Four push switches stand in a row on a mower's panel board, 18.5 mm apart, their tops 5 mm above the board; this part lets a finger work them through the housing and keeps rain off the board. Above the board, the housing's underside lies at 12 mm and its outer face at 14.4 mm, with a window of 12.6 × 14.6 mm over each switch, the longer side along the row; a display's window begins 17.5 mm from the row's middle line on one side, and the housing's wall stands 10.5 mm away on the other and 39.5 mm from the row's middle at both ends. It is used outdoors with wet or gloved hands, and 30,000 are made a year.

Four loose buttons would each need a seal. One rubber mat does both jobs, pressed in chloroprene, which stands weather well.

The four keys are 12 × 14 mm, 0.3 mm clear of their windows all round, and stand 0.6 mm proud so that a gloved finger finds them. Each hangs in a skin 0.9 mm thick that bends as the key goes down. Under each key a 4 mm stem ends 0.3 mm above the switch, so that no switch is held pressed by tolerances.

A frame of 19 × 76 mm with a 1.6 mm wall surrounds the row. It reaches down to the board with 0.2 mm of squeeze, which presses the mat up against the housing. It also gives a closed rim to glue, so water that enters a window stays above the skin. The frame ends 9.5 mm from the row's middle line, clear of the display and the wall.

CAD program (CadQuery, mm):

```python
"""Key mat, in the mower's coordinates: the board's top lies at z = 177.6, and the row runs along y at x = -87, with the display toward +x."""

import math
import cadquery as cq

DRAFT = 1
THIN_WALL = 2.4  # the housing's, over the mat
RECESS_Z = 191.5
FIELD_Z = RECESS_Z + 0.5
KEY_X, KEY_PITCH, KEY_SIZE = -87, 18.5, (12, 14)
BOARD, SWITCH_HEIGHT = 1.6, 5
PANEL_AT = (-71, 0, 176)


def slope(degrees):
    return math.tan(math.radians(degrees))


def slab(size, r, z0, z1, inset=0, draft=DRAFT):
    """A drafted extrusion that narrows from z0 to z1."""
    profile = (
        cq.Sketch()
        .rect(size[0] - 2 * inset, size[1] - 2 * inset)
        .vertices()
        .fillet(r - inset)
    )
    return (
        cq.Workplane("XY", origin=(KEY_X, 0, z0))
        .placeSketch(profile)
        .extrude(z1 - z0, taper=draft)
    )


def post(z0, z1, d, draft=DRAFT):
    """A round boss, d across at z0, that narrows down to z1."""
    high = z0 - z1
    return cq.Workplane(
        obj=cq.Solid.makeCone(
            d / 2, d / 2 - high * slope(draft), high, cq.Vector(KEY_X, 0, z0), cq.Vector(0, 0, -1)
        )
    )


under, board_top = FIELD_Z - THIN_WALL, PANEL_AT[2] + BOARD
frame = (19, 4 * KEY_PITCH + 2)

mat = slab(frame, 4, board_top - 0.2, under).cut(
    slab(frame, 4, board_top - 1, under - 0.9, 1.6)
)

key = slab(KEY_SIZE, 3, under, RECESS_Z + 1.1, 0, 2)
pin = post(under, board_top + SWITCH_HEIGHT + 0.3, 4, 3)
for k in range(4):
    y = (k - 1.5) * KEY_PITCH
    mat = mat.union(key.translate((0, y, 0))).union(pin.translate((0, y, 0)))

result = mat
```
